This piece closes the front of a servo motor, carries the front bearing and bolts the motor to a machine. Distances run forward from its joint with the housing.

- Housing: bore 80 JS7, opened to 81 for the first 1.5 mm; free inside for 8 mm behind the joint.
- Four M5 bolts on a 91 mm circle, on the diagonals, reach 9.3 mm past the joint. A 2.5 mm dowel, 42.7 mm from the axis and midway between two bolts, stands out 4 mm.
- Bearing 40 x 12 at 22 to 34 mm, free to slide; a wave washer, 33 to 39.1 mm across, works from 34 to 35.5.
- Shaft seal 35 x 7 at 37.5 to 44.5 mm, on a 22 mm collar.
- Machine face at 46 mm: spigot 80 j6 x 3, four 7 mm holes on a 100 mm circle on the diagonals, M6 hexagon bolts from behind.
- Loads: 480 N radial at the bearing, 6.6 N m.
- IP65, 4,000 a year, within 92 mm square.

The bolts must enter behind the flange, so plate and flange stand apart on an 80 mm neck. That leaves 10 mm from each bolt's centre to the neck. The shape suits die casting in A380, with two slides to form the room round the neck.

The bearing hub hangs back from the nose, with about 3.5 mm of wall. Six webs, about 3 mm thick, tie it to the neck, so the bearing's 480 N doesn't bend the 4.5 mm nose alone. A 2 mm wall parts washer and seal.

The plate is 8 mm thick. Lugs add 4.5 mm, so the whole 9.3 mm of each tie bolt lies in metal.

Only working faces are machined: joint, seats, spigot, and the flange's front, back and edges. The rear register is 79.96 mm across and 6 mm long. Its groove leaves 1.2 mm for an O-ring of 1.5 mm cord, a squeeze of one fifth.

CAD program (CadQuery, mm):

```python
"""Front shield."""

import math
import cadquery as cq

FRAME = 92
REAR_L, HOUSING_L, FRONT_L = 56, 134, 46
HOUSING_Z = REAR_L
FRONT_Z = HOUSING_Z + HOUSING_L
FACE_Z = FRONT_Z + FRONT_L
BODY_CORNER_D = 109.5
DRAFT = 1.5
CORE_DRAFT = 1.2
STOCK = 0.5  # on the castings' machined faces
LEAD = 0.5
SLIP = 0.04
H7 = 0.01
BORE_D = 80
TIE_PCD = 91
DOWEL_SLIP_D = 2.6
DOWEL_DEPTH = 4.5
DOWEL_AT = (0, 42.7)
REGISTER_D, REGISTER_L, REGISTER_BORE = BORE_D - SLIP, 6, 72
GROOVE_D, GROOVE_W, GROOVE_AT = 77.6, 2.1, 1.9
PLATE_T, PLATE_FLATS, NECK_D, NECK_R, FLANGE_T = 8, 91.4, 80, 2, 7
FLANGE_CORNER_D, FLANGE_BLEND = 115, 4
MOUNT_PCD, MOUNT_D = 100, 7
LUG_W, LUG_H, LUG_REACH = 10, 4.5, 53.5
LEAD_HOLE_D = 3.6  # cored for the tie bolts' tap drill
SPIGOT_D, SPIGOT_H, SPIGOT_BORE = 80, 3, 73
NOSE_T, FRONT_HUB_D, WEB_T, WEBS = 4.5, 47, 3, 6
NOSE_SINK = 1.5  # nose and seal lie behind the shaft's shoulder, so that a hub seated on it runs clear
SEAL = (22, 35, 7)  # DIN 3760 shaft seal
SEAL_WALL, SEAL_WALL_D = 2, 31
WAVE_GAP = 1.5
FRONT_BEARING = (17, 40, 12, 24.4)  # 6203: bore, outside, width, inner ring
SEAL_Z = FACE_Z - NOSE_SINK - SEAL[2]
WAVE_Z = SEAL_Z - SEAL_WALL - WAVE_GAP
FRONT_BEARING_Z = WAVE_Z - FRONT_BEARING[2]
FLOOR_R = 0.8


def polar(radius, angle):
    return radius * math.cos(math.radians(angle)), radius * math.sin(math.radians(angle))


def lean(height, angle):
    """What a diameter gains over that height of draft."""
    return 2 * height * math.tan(math.radians(angle))


def half_section(*corners):
    """The section of a round piece, from corners (diameter, z) or (diameter, z, radius)."""
    points = [(c[0] / 2, c[1]) for c in corners]
    sketch = cq.Sketch().polygon(points + points[:1])
    for d, z, radius in (c for c in corners if len(c) == 3):
        sketch = sketch.vertices(cq.selectors.NearestToPointSelector((d / 2, z, 0))).fillet(radius).reset()
    return sketch


def frame_outline(flats, corner_d, blend):
    """A square whose corners are turned off."""
    return cq.Sketch().rect(flats, flats).circle(corner_d / 2, mode="i").vertices().fillet(blend).reset()


def drafted(outline, z, height, angle):
    """A prism along z, up or down from its outline, that narrows by the draft angle."""
    return cq.Workplane("XY", origin=(0, 0, z)).placeSketch(outline).extrude(height, taper=angle)


def revolved(*corners):
    return cq.Workplane("XZ").placeSketch(half_section(*corners)).revolve(360, (0, 0, 0), (0, 1, 0))


TIES = [polar(TIE_PCD / 2, 45 + 90 * k) for k in range(4)]
MOUNTS = [polar(MOUNT_PCD / 2, 45 + 90 * k) for k in range(4)]


def register_cut(face, way):
    """What is turned off a shield's joint face at z = face, leaving the spigot that points along way."""
    corners = [
        (2 * FRAME, 0), (REGISTER_D, 0), (REGISTER_D, GROOVE_AT), (GROOVE_D, GROOVE_AT), (GROOVE_D, GROOVE_AT + GROOVE_W),
        (REGISTER_D, GROOVE_AT + GROOVE_W), (REGISTER_D, REGISTER_L - LEAD), (REGISTER_D - 2 * LEAD, REGISTER_L),
        (REGISTER_BORE - 2, REGISTER_L), (REGISTER_BORE - 2, REGISTER_L + 1), (2 * FRAME, REGISTER_L + 1),
    ]
    return revolved(*[(d, face + way * z) for d, z in corners])


FLANGE_BACK, NOSE_FACE = FRONT_L - FLANGE_T, FRONT_L - NOSE_SINK
NOSE_BACK, SEAL_FLOOR = NOSE_FACE - NOSE_T, NOSE_FACE - SEAL[2]
SEAT_FLOOR = SEAL_FLOOR - SEAL_WALL
HUB_END = FRONT_BEARING_Z - FRONT_Z - 2
NECK_SLOPE = lean((FLANGE_CORNER_D - NECK_D) / 4, DRAFT)
FRONT_SEAT_D, SEAL_SEAT_D = FRONT_BEARING[1] + H7, SEAL[1]


def neck_room(outside_d):
    """The room round the neck, which two slides form; both its faces open outward."""
    rise = lean((outside_d - NECK_D) / 4, DRAFT)
    low, high = PLATE_T + NECK_SLOPE, FLANGE_BACK - STOCK - NECK_SLOPE
    return revolved((outside_d, low - rise), (NECK_D, low, NECK_R), (NECK_D, high, NECK_R), (outside_d, high + rise))


def web_roots(casting):
    """The edges along which the webs' flanks meet hub, nose and neck."""
    return (
        casting.faces("%PLANE")
        .filter(lambda f: abs(f.normalAt().z) < 0.1 and math.hypot(f.Center().x, f.Center().y) < REGISTER_BORE / 2)
        .edges()
        .filter(lambda e: e.Center().z > HUB_END + 4.5)
    )


def front_casting():
    flange_from, mouth = FLANGE_BACK - 2 * STOCK - NECK_SLOPE, -REGISTER_L - STOCK
    plate = drafted(frame_outline(PLATE_FLATS, BODY_CORNER_D, 1), PLATE_T + 1, -PLATE_T - 1 - STOCK, DRAFT)
    flange = drafted(
        frame_outline(FRAME + 3 * STOCK, FLANGE_CORNER_D + 3 * STOCK, FLANGE_BLEND), flange_from, FRONT_L + STOCK - flange_from, DRAFT)
    neck = revolved(
        (0, mouth), (BORE_D + 2 * STOCK, mouth), (BORE_D + 3 * STOCK, -STOCK, FLOOR_R), (NECK_D + 3 * NECK_R, -STOCK), (NECK_D + 3 * NECK_R, FRONT_L + STOCK),
        (SPIGOT_D + 3 * STOCK, FRONT_L + STOCK, FLOOR_R), (SPIGOT_D + 2 * STOCK, FRONT_L + SPIGOT_H + STOCK), (0, FRONT_L + SPIGOT_H + STOCK))
    casting = neck.union(plate).union(flange).cut(neck_room(2 * FRAME))

    # Lugs that lengthen the tie bolts' threads
    lugs = (
        cq.Workplane("XY", origin=(0, 0, PLATE_T - 1))
        .polarArray(LUG_REACH - LUG_W, 45, 360, 4)
        .slot2D(2 * LUG_W, LUG_W)
        .extrude(LUG_H + 1)
    )
    casting = casting.union(lugs)
    lead_hole = revolved((0, 0), (LEAD_HOLE_D, 0), (LEAD_HOLE_D - lean(PLATE_T, 2 * DRAFT), PLATE_T + 1, 1), (0, PLATE_T + 1))
    for x, y in TIES:
        casting = casting.cut(lead_hole.translate((x, y, -STOCK)))

    # Cored from behind, round the bearing hub, and from the nose
    hub_foot = FRONT_HUB_D + lean(NOSE_BACK - HUB_END, CORE_DRAFT)
    seat, seal, wall = FRONT_BEARING[1] - 2 * STOCK, SEAL[1] - 2 * STOCK, SEAL_WALL_D - 2 * STOCK
    casting = casting.cut(revolved(
        (0, mouth), (REGISTER_BORE, mouth), (REGISTER_BORE - lean(NOSE_BACK - mouth, CORE_DRAFT), NOSE_BACK, 1.5), (hub_foot, NOSE_BACK, 1.5),
        (FRONT_HUB_D, HUB_END, 1), (seat, HUB_END), (seat - lean(SEAT_FLOOR - HUB_END, CORE_DRAFT), SEAT_FLOOR - STOCK, 0.8), (wall, SEAT_FLOOR - STOCK),
        (wall - 0.3, SEAL_FLOOR + STOCK), (seal - 0.4, SEAL_FLOOR + STOCK, 0.8), (seal, NOSE_FACE), (SPIGOT_BORE - 1, NOSE_FACE, 1),
        (SPIGOT_BORE, FRONT_L + SPIGOT_H + STOCK), (0, FRONT_L + SPIGOT_H + STOCK)))

    # Webs from the hub to the neck
    web_l, web_h = (NECK_D - FRONT_HUB_D) / 2, NOSE_BACK - HUB_END - 3
    root = (WEB_T + 0.5) / 2
    tip = root - lean(web_h, CORE_DRAFT) / 2
    web = (
        cq.Workplane("YZ", origin=((NECK_D + FRONT_HUB_D) / 4 - 2 - web_l / 2, 0, NOSE_BACK + 1))
        .polyline([(-root, 0), (-tip, -web_h), (tip, -web_h), (root, 0)])
        .close()
        .extrude(web_l)
    )
    for k in range(WEBS):
        casting = casting.union(web.rotate((0, 0, 0), (0, 0, 1), k * 360 / WEBS))
    return web_roots(casting).fillet(FLOOR_R)


FRONT_SEAT = [(FRONT_SEAT_D + 2 * LEAD, HUB_END), (FRONT_SEAT_D, HUB_END + LEAD), (FRONT_SEAT_D, SEAT_FLOOR), (SEAL_WALL_D, SEAT_FLOOR), (SEAL_WALL_D, SEAL_FLOOR + 1)]
SEAL_SEAT = [(SEAL_SEAT_D + LEAD, NOSE_FACE), (SEAL_SEAT_D, NOSE_FACE - 2 * LEAD), (SEAL_SEAT_D, SEAL_FLOOR)]

shield = front_casting().cut(register_cut(0, -1))
for seat in (FRONT_SEAT, SEAL_SEAT):
    shield = shield.cut(revolved((0, seat[0][1]), *seat, (0, seat[-1][1])))

# Mounting face, spigot and the flange's back
nose = FRONT_L + SPIGOT_H
shield = shield.cut(revolved(
    (2 * FRAME, FRONT_L), (SPIGOT_D, FRONT_L), (SPIGOT_D, nose - LEAD), (SPIGOT_D - 2 * LEAD, nose), (0, nose), (0, nose + 1), (2 * FRAME, nose + 1)))
shield = shield.cut(revolved((2 * FRAME, FLANGE_BACK - 5), (NECK_D, FLANGE_BACK - 5), (NECK_D, FLANGE_BACK, NECK_R), (2 * FRAME, FLANGE_BACK)))
shield = shield.intersect(
    cq.Workplane("XY", origin=(0, 0, -REGISTER_L - 1))
    .placeSketch(frame_outline(FRAME, FLANGE_CORNER_D, FLANGE_BLEND))
    .extrude(2 * FRONT_L)
)

mount_holes = cq.Workplane("XY", origin=(0, 0, FLANGE_BACK - 1)).pushPoints(MOUNTS).circle(MOUNT_D / 2).extrude(FLANGE_T + 2)
tie_holes = cq.Workplane("XY").pushPoints(TIES).circle(5 / 2).extrude(PLATE_T + LUG_H + 1, both=True)  # M5
dowel_hole = cq.Workplane("XY").pushPoints([DOWEL_AT]).circle(DOWEL_SLIP_D / 2).extrude(DOWEL_DEPTH, both=True)

result = shield.cut(mount_holes).cut(tie_holes).cut(dowel_hole)
```
